An upright UV-C tube, 19 mm thick and 1,476 mm long, needs a backing that throws its light forward on to shop shelves and also carries it. With its end supports the lamp takes 1,540 mm. Its axis lies 30 mm ahead of the backing's rear face. Two pairs of 3 mm plates, 55 mm high, hold the whole from behind, 452 and 1,296 mm above the lower end. The outer faces of each pair are 121 mm apart, and the plates reach forward past the lamp's axis. Each plate has two 4.1 mm rivet holes, 30 mm ahead of the backing's rear face and 18 mm above and below the plate's middle. Wire guards span the lamp from edge to edge, and the lowest, 209 mm up, may be pushed with 100 N. There are five, 280 mm apart, each with an M3 screw at either edge, 36 mm ahead of the rear face: seen from the front, 70 mm below the guard's middle on the right and 70 mm above it on the left. A 1.5 mm cap lies in each end of the backing, just outside the lamp's 1,540 mm, and carries the lamp's end support; two M3 screws, 56 mm apart and 10 mm in from the lamp's end, hold it to the back. A junction box sits behind the lower end on two M3 screws, 15.5 mm left of the middle at 20 mm up and as far right at 80 mm. From it the lamp's lead comes through a grommet in a 12 mm hole, 26 mm up, and an earth wire goes to an M3 clinch nut, 57 mm up and 6 mm right of the middle. Width may reach 140 mm and depth 50 mm. 100 a year, indoors, in constant UV-C.

Bare aluminium reflects UV-C well and does not age in it, while paint would absorb it. So one sheet of 5052, 1.5 mm thick, is laser cut and folded under protective film, and left uncoated.

The section has a flat back 78 mm wide, two wings at about 45 degrees that turn light from the tube's rear corners forward, and two straight lips. It measures 124 by 44 mm. The lips end 14 mm ahead of the lamp's axis, so the tube lies inside them, and they take the guards' screws. They also stiffen the trough: its section modulus is about 1,560 mm³. A 100 N push on the lowest guard acts 243 mm below the lower plates and gives 24 N m, or 16 MPa in the full section, which leaves a wide margin for the openings at the plates.

The carrying plates pass through openings in the outer bends and are riveted inside the lips, so the rivets work in shear.

The part in CadQuery (millimetres):

```python
"""Reflector, upright, with x pointing forward and the back's rear face at x = 169.

z = 0 is the lower end of the lamp's 1,540; the sheet runs 1.5 past both ends, round the end caps.
ARMS_Z, BAR_Z, GUARD_Z, BOX_Z, LEAD_Z and the earth screw's z count from the floor, 345 below that.
"""

import math
import cadquery as cq

BOTH = (1, -1)
CLEAR = {3: 3.4, 4: 4.5, 5: 5.5, 6: 6.6, 8: 9}
CLINCH = {3: (4.2, 6.3, 1.5), 4: (5.4, 7.9, 2), 5: (6.4, 8.7, 2), 6: (8.7, 11, 4)}  # hole, body, height
GROMMET_HOLE = 12
RIVET_HOLE = 4.1
ARMS_Z = (797, 1641)
BAR_Z, BAR_LENGTH, BAR_SHEET = 345, 1540, 1.5  # the inner bend radius is one thickness
BAR_BACK, BAR_KNEE, BAR_LIP, BAR_BACK_HALF, BAR_HALF = 169, 191, 213, 39, 62
ARM_HEIGHT = 55
ARM_RIVET_X = 199
ARM_RIVETS = 36
GUARD_DROP = 140
GUARD_SCREW_X = 205
GUARD_Z, GUARD_PITCH, GUARDS = 554, 280, 5
GUARDS_Z = [GUARD_Z + k * GUARD_PITCH for k in range(GUARDS)]
CAP_EAR = (28, 10)  # y, z of an end cap's screws
BOX_Z = 350
BOX_HOLES = [(-15.5, 15), (15.5, 75)]
LEAD_Z, EARTH_AT = 371, (6, 402)  # where the lamp's lead passes the reflector, and y, z of its earth screw

back, side = BAR_BACK + BAR_SHEET / 2, BAR_HALF - BAR_SHEET / 2
lean = math.atan2(side - BAR_BACK_HALF, BAR_KNEE - back)  # the wings' angle to x


def trough(out, radius):
    """A solid bar whose skin lies this far outside the sheet's middle line."""
    points = [
        (BAR_LIP, side + out),
        (BAR_KNEE - out * math.tan(lean / 2), side + out),
        (back - out, BAR_BACK_HALF + out * math.tan(math.pi / 4 - lean / 2)),
    ]
    return (
        cq.Workplane("XY", origin=(0, 0, -BAR_SHEET))
        .polyline(points + [(x, -y) for x, y in points[::-1]])
        .close()
        .extrude(BAR_LENGTH + 2 * BAR_SHEET)
        .edges("|Z and (not >X)")
        .fillet(radius)
    )


def back_holes(d, points):
    """Drills through the back, at y, z."""
    return cq.Workplane("YZ", origin=(BAR_BACK, 0, 0)).pushPoints(points).circle(d / 2).extrude(BAR_SHEET)


part = trough(BAR_SHEET / 2, 2 * BAR_SHEET).cut(trough(-BAR_SHEET / 2, BAR_SHEET))
part = part.edges("|Y and >X").fillet(3)

# the carrying plates pass through the outer bends
wing = cq.Vector(math.cos(lean), math.sin(lean), 0)
start, across = cq.Vector(BAR_KNEE, side, 0) - wing * 8, cq.Vector(-wing.y, wing.x, 0) * 3
slot = [
    (start + across).toTuple()[:2],
    (start - across).toTuple()[:2],
    (BAR_KNEE + 2, side - 5),
    (BAR_KNEE + 2, side + 3),
    (BAR_KNEE - 2, side + 3),
]
for z in ARMS_Z:
    plate = (
        cq.Workplane("XY", origin=(0, 0, z - BAR_Z))
        .polyline(slot)
        .close()
        .extrude(ARM_HEIGHT / 2 + 0.3, both=True)
    )
    part = part.cut(plate).cut(plate.mirror("XZ"))

for s in BOTH:
    part = part.cut(
        cq.Workplane("XZ", origin=(0, s * BAR_HALF, 0))
        .pushPoints([(GUARD_SCREW_X, z - BAR_Z - s * GUARD_DROP / 2) for z in GUARDS_Z])
        .circle(CLEAR[3] / 2)
        .extrude(s * BAR_SHEET)
    )
part = part.cut(
    cq.Workplane("XZ")
    .pushPoints([(ARM_RIVET_X, z - BAR_Z + s * ARM_RIVETS / 2) for z in ARMS_Z for s in BOTH])
    .circle(RIVET_HOLE / 2)
    .extrude(100, both=True)
)
part = part.cut(back_holes(CLEAR[3], [(y, BOX_Z - BAR_Z + z) for y, z in BOX_HOLES]))
part = part.cut(
    back_holes(CLEAR[3], [(s * CAP_EAR[0], z) for s in BOTH for z in (CAP_EAR[1], BAR_LENGTH - CAP_EAR[1])])
)
part = part.cut(back_holes(GROMMET_HOLE, [(0, LEAD_Z - BAR_Z)]))
part = part.cut(back_holes(CLINCH[3][0], [(EARTH_AT[0], EARTH_AT[1] - BAR_Z)]))

result = part
```
